This is the top of an outdoor drone dock's body. A 2.1 kg drone lands on it up to 50 mm off its mark, and must end up on its seat without any drive. From the dock's centre on the ground, the seat is at z 378, and the feet stand within x ±140, y ±85.

A 200 x 140 mm charger lies under the seat, behind 4 mm of material at most, with screws at x ±70, y ±80. The aluminium body's rim, at z 362, has M4 threads at x ±256, y 0 and ±170. The covers' edges, at x ±286.5, z 352, press on 8 mm bulb seals along the pad's sides. Rain drains through 14 mm holes at 128, 36 and -128, -36, z 350. Cabin air passes at x ±98, y 145. A 16 mm camera at y -170 looks up and to the rear. -30 to 50 °C; 3,000 a year.

Slopes of 45° all round the seat do the centring: with half its weight on the flat, the drone slides if friction stays below 0.41. They rise about 65 mm at the sides and up to 107 mm at front and rear, more than the 50 mm miss. Hollows of 12 mm radius leave a flat seat of about 290 x 180 mm.

The pad is one ASA moulding, which stands sun without paint. Its 3.5 mm wall keeps the charger close. Drain spouts, charger bosses and air slots all point up or down, as the mould opens; only the camera hole, square to its slope, is drilled.

Plastic grows more than aluminium: over 256 mm and 50 K, by about 0.9 mm. So the M4 screws stand in 8 mm holes. The middle pair are slots 5 mm wide, which fix the pad along y. The skirt's sides at x ±281 squeeze the bulb seals by 2.3 mm.

The model, in CadQuery:

```python
"""Landing pad."""

import math
import cadquery as cq

BOTH = (1, -1)
PILOT = {2.9: 2.4, 3.5: 2.8}  # thread-forming screws in plastic
CHANNEL_TOP = 348
BODY_TOP = 362
PAD_WALL, SKIRT_X, SKIRT_Y, SKIRT_LOW, SKIRT_TOP = 3.5, 281, 288, 335, 369
TIER_X, TIER_Y, TIER_TOP, TIER_LEAN, GABLE_TOP, GABLE_X = 264, 262, 418, 7, 440, 215
PAD_EDGE, PAD_FILLET, RIDGE_FILLET, SEAT_FILLET = 8, 2, 4, 12
PAD_BOSS, PAD_BOSS_TOP = (52, 60, 8), 410
RAMP_TOP, RAMP_FOOT, RAMP_SHOULDER, RAMP_Y, RAMP_LEAN = 485, 238, 138, 228, 20
SEAT_X, SEAT_Y, SEAT_Z, SLOPE = 150, 95, 378, 45  # the aircraft's seat; its slopes are steeper than twice the angle of friction
RIDGE_X, RIDGE_Y, RIDGE_TOP, RIDGE_LEAN = 221, 165, 443, 30  # carry the side slopes on to 65 from the seat
PAD_WELL, PAD_WELL_X = (46, 20, 9), 269  # its floor leaves the washer 2 each way
PAD_SCREW_X = 256
PAD_HOLE = 8
DRAIN_X = 128
DRAIN_Y = 36
VENT_X = 98
VENT_Y = 145
CAMERA_D = 16
CHARGER_EAR_T = 2.5


def tan(degrees):
    return math.tan(math.radians(degrees))


def prism(points, w, h, r, z, depth, draft=0.0, inset=0.0):
    """Extrudes rounded rectangles, set in by inset, from height z; with draft they narrow as they go."""
    return (
        cq.Workplane("XY", origin=(0, 0, z))
        .pushPoints(points)
        .rect(w - 2 * r, h - 2 * r)
        .offset2D(r - inset)
        .extrude(depth, taper=draft)
    )


def rounds(points, z, d, length, draft):
    """Round features up from height z (down, if length is negative), narrowing by draft."""
    tip = d / 2 - abs(length) * tan(draft)
    way = cq.Vector(0, 0, math.copysign(1, length))
    cone = cq.Solid.makeCone(d / 2, tip, abs(length), cq.Vector(0, 0, 0), way)
    return cq.Workplane("XY", origin=(0, 0, z)).pushPoints(points).eachpoint(lambda loc: cone.moved(loc), True)


def faceted(facets, inset=0.0):
    """The convex solid behind all facets (point, outward normal), each set in by inset."""
    solid = cq.Workplane("XY").box(2000, 2000, 2000)
    for point, normal in facets:
        normal = cq.Vector(*normal).normalized()
        solid = solid.cut(cq.Solid.makeCylinder(4000, 4000, cq.Vector(*point) - normal * inset, normal))
    return solid


def fore_and_aft(facets):
    return [((x, s * y, z), (nx, s * ny, nz)) for (x, y, z), (nx, ny, nz) in facets for s in BOTH]


def left_and_right(facets):
    return [((s * x, y, z), (s * nx, ny, nz)) for (x, y, z), (nx, ny, nz) in facets for s in BOTH]


def grown(core, r):
    """The convex core with a skin of r all round, which rounds every edge."""
    skin = core.solids().val().shell([], r)
    return cq.Solid.makeSolid(max(skin.Shells(), key=lambda shell: shell.Area()))


def creases(part, inside=True):
    """The sharp edges of its inside corners, or of its outside ones."""
    met, sharp = {}, []
    for face in part.val().Faces():
        for edge in face.Edges():
            key = edge.hashCode()
            if key in met:
                middle = edge.positionAt(0.5)
                first, other = met[key].normalAt(middle), face.normalAt(middle)
                if math.degrees(first.getAngle(other)) > 3:
                    # At an inside corner the face lies on the side that the first face looks to
                    step = (first - other * first.dot(other)).normalized() * 0.1
                    ahead = face.distance(cq.Vertex.makeVertex(*(middle + step).toTuple()))
                    behind = face.distance(cq.Vertex.makeVertex(*(middle - step).toTuple()))
                    if (ahead < behind) == inside:
                        sharp.append(edge)
            met[key] = face
    return sharp


def level(edge, height):
    """Whether the edge lies all along at this height."""
    return all(abs(edge.positionAt(u).z - height) < 0.01 for u in (0, 0.5, 1))


def fillet(part, edges, r):
    return part.newObject(edges).fillet(r)


SIDES = [cq.Location(), cq.Location(cq.Vector(0, 0, 0), cq.Vector(0, 0, 1), 180)]
CORNERS = [(1, 1), (1, -1), (-1, -1), (-1, 1)]

PAD_SCREWS = [(s * PAD_SCREW_X, s * y) for s in BOTH for y in (-170, 0, 170)]
PAD_CAMERA = cq.Vector(0, -170, SEAT_Z + (170 - SEAT_Y) * tan(SLOPE))
CHARGER_EARS = [(sx * 70, sy * 80) for sx, sy in CORNERS]
DRAINS = [(s * DRAIN_X, s * DRAIN_Y) for s in BOTH]  # their spouts reach through the drain holes at z 350


def pad_gable(inset):
    """The tier's outline from the front, with a rounded peak and a soft bend at each foot of the gable."""
    a = math.atan2(GABLE_TOP - TIER_TOP, GABLE_X)
    x, low, top = TIER_X + 10 - inset, SKIRT_LOW + 5 + inset, TIER_TOP - inset
    bend, peak = GABLE_X - inset * math.tan(a / 2), GABLE_TOP - inset / math.cos(a)
    t = (100 + inset) * math.tan(a / 2)
    bend_x, bend_z = bend - t * math.cos(a), top + t * math.sin(a)
    u = (PAD_EDGE - inset) * math.tan(a)
    peak_x, peak_z = u * math.cos(a), peak - u * math.sin(a)
    return (
        cq.Workplane("XZ", origin=(0, SKIRT_Y, 0))
        .moveTo(x, low)
        .lineTo(x, top)
        .lineTo(bend + t, top)
        .tangentArcPoint((bend_x, bend_z), relative=False)
        .lineTo(peak_x, peak_z)
        .tangentArcPoint((-peak_x, peak_z), relative=False)
        .lineTo(-bend_x, bend_z)
        .tangentArcPoint((-bend - t, top), relative=False)
        .lineTo(-x, top)
        .lineTo(-x, low)
        .close()
        .extrude(2 * SKIRT_Y)
    )


def pad_tier(inset):
    """Its top rises to the gable that shows before and behind the ramps."""
    lean, low = tan(TIER_LEAN), SKIRT_LOW + 5
    sides = fore_and_aft([((0, TIER_Y, SKIRT_TOP), (0, 1, lean))])
    sides += left_and_right([((TIER_X, 0, SKIRT_TOP), (1, 0, lean))])
    tier = faceted(sides, inset).intersect(pad_gable(inset))
    return fillet(tier, [e for e in creases(tier, False) if not level(e, low + inset)], PAD_EDGE - inset)


def pad_crown(inset):
    """The two ramps, and the ridges between them."""
    flank = (RAMP_TOP - TIER_TOP, 0, RAMP_FOOT - RAMP_SHOULDER)
    ramp = [
        ((0, 0, TIER_TOP - 18), (0, 0, -1)),
        ((0, RAMP_Y, RAMP_TOP), (0, 1, tan(RAMP_LEAN))),
        ((0, SEAT_Y, 0), (0, -1, 0)),
        ((0, 0, RAMP_TOP), (0, 0, 1)),
    ]
    ramp += left_and_right([
        ((RAMP_FOOT, 0, TIER_TOP), flank),
        ((RAMP_SHOULDER + 30, 0, RAMP_TOP - 20), (0.42, 0, 1)),
        ((RAMP_SHOULDER - 2, 0, RAMP_TOP - 6), (0.18, 0, 1)),
    ])
    ridge = [
        ((0, 0, TIER_TOP - 16), (0, 0, -1)),
        ((0, 0, RIDGE_TOP), (0, 0, 1)),
        ((SEAT_X, 0, 0), (-1, 0, 0)),
        ((RIDGE_X, 0, RIDGE_TOP), (1, 0, tan(RIDGE_LEAN))),
    ]
    ridge += fore_and_aft([((0, RIDGE_Y, RIDGE_TOP), (0, 0.7, 1)), ((0, RAMP_Y - 8, 0), (0, 1, 0))])
    solids = [grown(faceted(facets, PAD_EDGE), PAD_EDGE - inset).moved(side) for facets in (ramp, ridge) for side in SIDES]
    crown = cq.Workplane("XY").newObject(solids).combine()
    edges = [
        e for e in creases(crown)
        if abs(e.positionAt(0.5).x) > SEAT_X + 30 and e.positionAt(0.5).z > TIER_TOP - PAD_EDGE
    ]
    return fillet(crown, edges, RIDGE_FILLET + inset)


def pad_boss(inset):
    boss = prism([(0, TIER_Y - 10)], *PAD_BOSS, SKIRT_LOW, PAD_BOSS_TOP - SKIRT_LOW - inset, 1.5, inset)
    return boss.faces(">Z").edges().fillet(PAD_FILLET + PAD_WALL - inset)


def pad_body(inset):
    """The pad as a solid: skirt, tier, ramps and ridges, less the funnel of the seat. Where no other radius is set, a corner has PAD_FILLET on its inside, and one wall more on its outside."""
    hollow, full, ledge = PAD_FILLET + inset, PAD_FILLET + PAD_WALL - inset, SKIRT_TOP - inset
    funnel = [
        ((0, 0, SEAT_Z), (0, 0, -1)),
        ((0, 0, RAMP_TOP + 40), (0, 0, 1)),
        *fore_and_aft([((0, SEAT_Y, SEAT_Z), (0, tan(SLOPE), -1))]),
        *left_and_right([((SEAT_X, 0, SEAT_Z), (tan(SLOPE), 0, -1))]),
    ]

    def above_ledge(edges):
        return [e for e in edges if e.positionAt(0.5).z > ledge]

    def at_ledge(edges):
        return [e for e in edges if level(e, ledge)]

    body = pad_tier(inset).union(pad_crown(inset))
    body = body.cut(grown(faceted(funnel, SEAT_FILLET), SEAT_FILLET + inset))
    body = fillet(body, creases(body), hollow)
    wells = [(math.copysign(PAD_WELL_X, x), y) for x, y in PAD_SCREWS]
    body = body.cut(prism(wells, *PAD_WELL, SKIRT_LOW + 90, -90, 1, (ledge - SKIRT_LOW - 90) * tan(1) - inset))
    body = fillet(body, above_ledge(creases(body, False)), full)
    boss = pad_boss(inset)
    body = body.union(boss).union(boss.rotate((0, 0, 0), (0, 0, 1), 180))
    body = fillet(body, above_ledge(creases(body)), hollow)
    body = body.union(prism([(0, 0)], 2 * SKIRT_X, 2 * SKIRT_Y, 8, SKIRT_LOW, ledge - SKIRT_LOW, 0.6, inset))
    body = fillet(body, at_ledge(creases(body)), hollow)
    return fillet(body, at_ledge(creases(body, False)), max(4 - inset, PAD_FILLET))


def pad_vents():
    """Supply and return of the cabin's air"""
    places = [(s * VENT_X + 11 * k, VENT_Y) for s in BOTH for k in range(-3, 4)]
    return prism(places, 5.6, 50, 2.6, SEAT_Z + 80, -64, 0.6)


drilled = True

pad = pad_body(0).cut(pad_body(PAD_WALL)).cut(pad_vents())

# The holes leave 2 mm each way for the moulding's scatter and for heat; the middle two are slots, and set the pad along y
pad = pad.union(rounds(PAD_SCREWS, SKIRT_TOP - 2, PAD_HOLE + 6, 2 + BODY_TOP - SKIRT_TOP, 1))
pad = pad.cut(rounds([(x, y) for x, y in PAD_SCREWS if y != 0], SKIRT_TOP, PAD_HOLE, BODY_TOP - SKIRT_TOP, 1))
pad = pad.cut(prism([(s * PAD_SCREW_X, 0) for s in BOTH], PAD_HOLE, 5, 2, SKIRT_TOP, BODY_TOP - SKIRT_TOP, 1))

# Drains of the seat and bosses of the charger
pad = pad.union(rounds(DRAINS, SEAT_Z - 2, 13.4, CHANNEL_TOP - SEAT_Z, 0.6))
pad = pad.cut(rounds(DRAINS, SEAT_Z, 8.4, CHANNEL_TOP - SEAT_Z - 2, 0.6))
pilots = SEAT_Z - PAD_WALL - 12 + CHARGER_EAR_T
pad = pad.union(rounds(CHARGER_EARS, pilots, 7.4, 10, -1))
pad = pad.cut(rounds(CHARGER_EARS, pilots, PILOT[3.5], 9, 0.5))

if drilled:
    way = cq.Vector(0, tan(SLOPE), 1).normalized()
    pad = pad.cut(cq.Solid.makeCylinder(CAMERA_D / 2, PAD_WALL + 1, PAD_CAMERA - way * (PAD_WALL + 0.5), way))

result = pad
```
